The lid closes a mower's steel control box, carries its cooling fan, and is needed 300 times a year. From the box's centre, with x along its 160 mm side and y along its 225 mm side, 18 mm flanges extend the y ends and hold M4 nuts at x ±45, y ±123.5; the 60 mm square fan sits on top at x 0, y 42.5, with a 57 mm air passage and M4 screws on a 50 mm square, put in from above. An aerial lead leaves at x 62, y -82.5 and the fan's lead at x 10, y 89.5, each through a grommet for a 12 mm hole and a 2 mm panel, amid dust and vibration.

The box already has flanges at two ends, so the lid can stay flat: one laser-cut blank of 160 x 261 mm with 4 mm corner radii and no fold. DC01 sheet of 1.9 mm suits the 2 mm grommets and is stiff enough to carry a small fan.

The fan's screws go in from above, and nobody can hold nuts inside a closed box. The four holes on the 50 mm square are therefore 5.4 mm, for self-clinching M4 nuts pressed in from below. The lid's own four holes are 4.5 mm, plain clearance for screws into the box's flanges.

The air hole matches the fan's 57 mm passage, so the sheet doesn't choke it. The sheet is powder-coated against damp.

CAD program (FreeCAD, mm):

```python
"""Box lid. The box's centre lies at x = -472, y = 42.5, and the lid's underside on z = 0."""

import FreeCAD as App
import Part
from FreeCAD import Vector

T_BOX = 1.9
CLEAR = {3: 3.4, 4: 4.5, 6: 6.6, 8: 9, 10: 11}  # clearance holes, ISO 273
CLINCH_NUT = {4: (5.4, 0.9, 7.9, 2), 6: (8.7, 0.9, 11, 4)}  # self-clinching: shank and body, diameter and height
SIDES = (-1, 1)  # both ways from a middle, along x or y
BOX_X = (-552, -392)
BOX_Y = (-70, 155)
BOX_FLANGE = 18
BOX_SCREWS = 90
BOX_MID = sum(BOX_X) / 2
LID_GROMMET = 12
RECEIVER_AT = (-410, -40)
FAN_AT = (-472, 85)
FAN_BOLTS = 50
FAN_BORE = 57
BOARD_AT = (-472, 82)
PLUGS = {"supply": (-48, -41), "panel": (-22, -42), "receiver": (4, -42), "coils": (27, -42), "engine": (48, -42),
         "right drive": (-48, 42), "left drive": (-24, 42), "lamps": (-4, 42), "fan": (10, 42), "right lift": (30, 41), "left lift": (50, 41)}
FAN_LEAD_AT = (BOARD_AT[0] + PLUGS["fan"][0], BOARD_AT[1] + PLUGS["fan"][1] + 8)


def grid(at, size):
    return [(at[0] + i * size[0] / 2, at[1] + j * size[1] / 2) for i in SIDES for j in SIDES]


FAN_SCREWS = grid(FAN_AT, (FAN_BOLTS, FAN_BOLTS))
LID_SCREWS = grid((BOX_MID, sum(BOX_Y) / 2), (BOX_SCREWS, BOX_Y[1] - BOX_Y[0] + 2 * BOX_FLANGE - 14))


def drills(places, diameter):
    return [Part.makeCylinder(diameter / 2, T_BOX + 2, Vector(x, y, -1)) for x, y in places]


def make_box_lid():
    lid = Part.makeBox(BOX_X[1] - BOX_X[0], BOX_Y[1] - BOX_Y[0] + 2 * BOX_FLANGE, T_BOX,
                       Vector(BOX_X[0], BOX_Y[0] - BOX_FLANGE, 0))
    lid = lid.makeFillet(4, [e for e in lid.Edges if e.BoundBox.ZLength > T_BOX / 2])
    holes = drills(LID_SCREWS, CLEAR[4])
    holes += drills([FAN_AT], FAN_BORE)
    holes += drills(FAN_SCREWS, CLINCH_NUT[4][0])
    holes += drills([RECEIVER_AT, FAN_LEAD_AT], LID_GROMMET)
    return lid.cut(holes)


result = make_box_lid()
Part.show(result)
```
